- Holds a small LED board in the nose of a pool robot and brings its light to the outside as a bar.
- Datum: centre of the seat plane; ahead is outward.
- Two seats on the shell touch this plane 40 mm to each side and 5 mm below centre; a 2.9 mm screw passes each toward the front.
- The shell's wall lies 1.3 to 4.1 mm ahead. Its slot is 60.8 x 4.0 mm at the narrowest, centred 5 mm above the datum.
- The visor, of black polycarbonate, covers that slot: at its height the visor's wall lies about 9 to 12 mm ahead. The two screws bite in bosses on the visor's back.
- Board: 60 x 15 x 1 mm, LEDs on its front face, four leads leaving from its back.
- The space around it floods, so the board must be potted in at least 4 mm of resin behind; no resin may reach the LEDs.
- Quantity: 30,000 a year.

One clear piece can be lamp holder, potting cup and window at once, which leaves no joint ahead of the LEDs. Polycarbonate is clear and tough, and a polished cavity gives it its surface.

It is a cup of 64 x 19 mm, 12 mm deep and open at the back. The board drops in from there onto a shoulder about 1 mm wide, 6.5 mm behind the seat. That leaves 4.5 mm for the LEDs behind a 2 mm front wall, and 4.5 mm behind the board for the resin. The shoulder also stops the resin from running forward.

On the front stands a bar, 60 x 3.4 mm at its root and 10 mm high, which passes the shell's slot with at least 0.3 mm of play and ends in a slot that the visor has yet to get. Two ears, 2 mm thick, take the screws. Everything draws forward or backward, so a two-plate mould suffices.

A 4 mm bar, flush with the shell, ends about 5 mm behind the visor, which is black: without a slot there no light gets out, and with one much of it still falls on the visor's back. So the visor's designer is asked for a slot of 61 x 4 mm at its narrowest, centred 5 mm above the datum, which leaves the longer bar at least 0.5 mm of play. The visor leans back, so a 12 mm bar would stand out of it by over 1 mm at the upper edge; at 10 mm the bar stays inside. As drawn, the visor has no slot: no light gets out, and the bar's upper edge strikes the visor's back, about 7.9 mm ahead, so that the guide stops about 2 mm short of its seat. The visor must get its slot before the guide is made.

The model, in build123d:

```python
"""Light guide. x across the robot, y up; z = 0 at its seat, and z points ahead."""

from math import radians, tan
from build123d import *

DRAFT = 0.7
SIDES = (-1, 1)  # right, left
CLEAR = {2.2: 2.5, 2.9: 3.3, 3.5: 3.9, 4.2: 4.6}
LIGHT_X, LIGHT_Z, LIGHT_BAR_Z, LIGHT_BOARD, LIGHT_BOARD_X, LIGHT_SCREW = -15.5, 195, 200, (60, 15), -8, (40, 190)


def Peg(d, start, end, draft=DRAFT, mode=Mode.ADD):
    """A drafted round that is d across at start and narrows toward end, along z."""
    height, base = abs(end - start), Plane((0, 0, start), (1, 0, 0), (0, 0, end - start))
    tip = d / 2 - height * tan(radians(draft))
    add(Solid.make_cone(d / 2, tip, height, base) if draft else Solid.make_cylinder(d / 2, height, base), mode=mode)


def Rib(length, width, start, end, draft=DRAFT, mode=Mode.ADD):
    """A drafted block, length along x and width along y at start, that narrows toward end."""
    height = abs(end - start)
    less, way = height * tan(radians(draft)), (end - start) / height
    base = Plane((-length / 2, way * width / 2, start), (1, 0, 0), (0, -way, 0))
    add(Solid.make_wedge(length, height, width, less, less, length - less, width - less, base), mode=mode)


def Pad(length, width, radius, start, end, draft=DRAFT, mode=Mode.ADD):
    """A drafted block with round corners."""
    with BuildPart() as pad:
        with BuildSketch(Plane((0, 0, start), (1, 0, 0), (0, 0, end - start))):
            RectangleRounded(length, width, radius)
        extrude(amount=abs(end - start), taper=draft)
    add(pad.part, mode=mode)


LIGHT_DEPTH = 12

width, height, board = LIGHT_BOARD[0] + 0.4, LIGHT_BOARD[1] + 0.4, LIGHT_X - LIGHT_BOARD_X
with BuildPart() as guide:
    Pad(width + 3.8, height + 3.8, 2, 0, -LIGHT_DEPTH, draft=0.6)
    with BuildSketch():
        with Locations((0, LIGHT_SCREW[1] - LIGHT_Z)):
            SlotCenterToCenter(2 * LIGHT_SCREW[0], 7.6)
    extrude(amount=-2)
    with Locations((0, LIGHT_BAR_Z - LIGHT_Z)):
        Rib(LIGHT_BOARD[0], 3.4, 0, 10, draft=2)  # passes the shell's slot, and ends in the one that the visor must get
    Rib(width - 0.1, height - 0.1, board + 1, -LIGHT_DEPTH, draft=-0.6, mode=Mode.SUBTRACT)
    Rib(width - 2, height - 2, board + 1, -2, mode=Mode.SUBTRACT)
    with Locations(*[(s * LIGHT_SCREW[0], LIGHT_SCREW[1] - LIGHT_Z) for s in SIDES]):
        Peg(CLEAR[2.9], 0, -2, draft=0, mode=Mode.SUBTRACT)

result = guide.part
```
